- Takes used slurry from the lowest point of a polishing machine's basin, through the deck, into a hose.
- Datum: upper face of the basin's floor, a 2.66 mm sheet of stainless steel 304; depths downward.
- The deck lies from 40.8 to 59.8 deep, with a hole of 36 on the drain's axis. The basin, with this part in it, is lowered onto the deck.
- Hose: 32 bore, 40 outside, pushed on up to the deck's underside and held by a clip 9 wide.
- A lift-out sieve, 57 across and 1.5 thick, must lie below the floor and leave open room under its holes, which reach 46 across.
- Flow: up to 1 L/min of silica slurry, pH 10 to 11, then pure water. Nothing may leak onto the deck.
- Quantity: 40 a year.

The sieve needs a wide mouth and the deck allows only a narrow neck, so the part is a small funnel. It is turned in one piece from 304 bar. At 40 a year the chips cost less than making and welding a separate cup and tube, and there is no extra seam for slurry to creep through.

The mouth is 63 mm across and is welded into the floor, flush with it. Inside, a seat of 58 mm diameter and 4 mm depth takes the sieve below floor level, so the basin drains down to it. The ledge narrows to 52 mm and leaves all the sieve's holes open to the sump.

Below, a cone leads to a 25 mm bore. Outside, the cone ends 6 mm above the deck, and the 31.75 mm neck passes the 36 mm hole with 2.1 mm all round.

The neck ends 90.8 mm below the floor. That gives the hose 31 mm of grip under the deck, ample for a 9 mm clip.

CAD program (OpenSCAD, mm):

```openscad
// Drain spigot. It stands with the neck's lower end on z = 0; the upper face of the basin's floor is at z = 90.76.
// The heights in the constants and in the half section are counted from the floor under the machine.

$fn = 96;

EDGE = 0.5;
DECK = 1020;
BASIN_T = 2.66;
HOOP_D = 38.1;
BASIN_FLOOR = DECK + HOOP_D;
DRAIN_D = 31.75;
DRAIN_END = 970;
SUMP_D = 63;
SUMP_BORE = 52;
SUMP_ZS = [1026, 1042];
DRAIN_BORE = 25;
SIEVE_SEAT_D = 58;
SIEVE_SEAT = 4;
DISH_TOP = BASIN_FLOOR + BASIN_T;

low = SUMP_ZS[0];
high = SUMP_ZS[1];

// The wall in half section, as (radius, z), with its square corners chamfered.
module half_section() {
    outside = [
        [DRAIN_D / 2 - EDGE, DRAIN_END],
        [DRAIN_D / 2, DRAIN_END + EDGE],
        [DRAIN_D / 2, low],
        [SUMP_D / 2, high],
        [SUMP_D / 2, DISH_TOP - EDGE],
        [SUMP_D / 2 - EDGE, DISH_TOP]
    ];
    inside = [
        [SIEVE_SEAT_D / 2 + EDGE, DISH_TOP],
        [SIEVE_SEAT_D / 2, DISH_TOP - EDGE],
        [SIEVE_SEAT_D / 2, DISH_TOP - SIEVE_SEAT],
        [SUMP_BORE / 2 + EDGE, DISH_TOP - SIEVE_SEAT],
        [SUMP_BORE / 2, DISH_TOP - SIEVE_SEAT - EDGE],
        [SUMP_BORE / 2, high + SIEVE_SEAT],
        [DRAIN_BORE / 2, low + SIEVE_SEAT],
        [DRAIN_BORE / 2, DRAIN_END + EDGE],
        [DRAIN_BORE / 2 + EDGE, DRAIN_END]
    ];
    polygon(concat(outside, inside));
}

module spigot() {
    translate([0, 0, -DRAIN_END])
        rotate_extrude()
            half_section();
}

spigot();
```
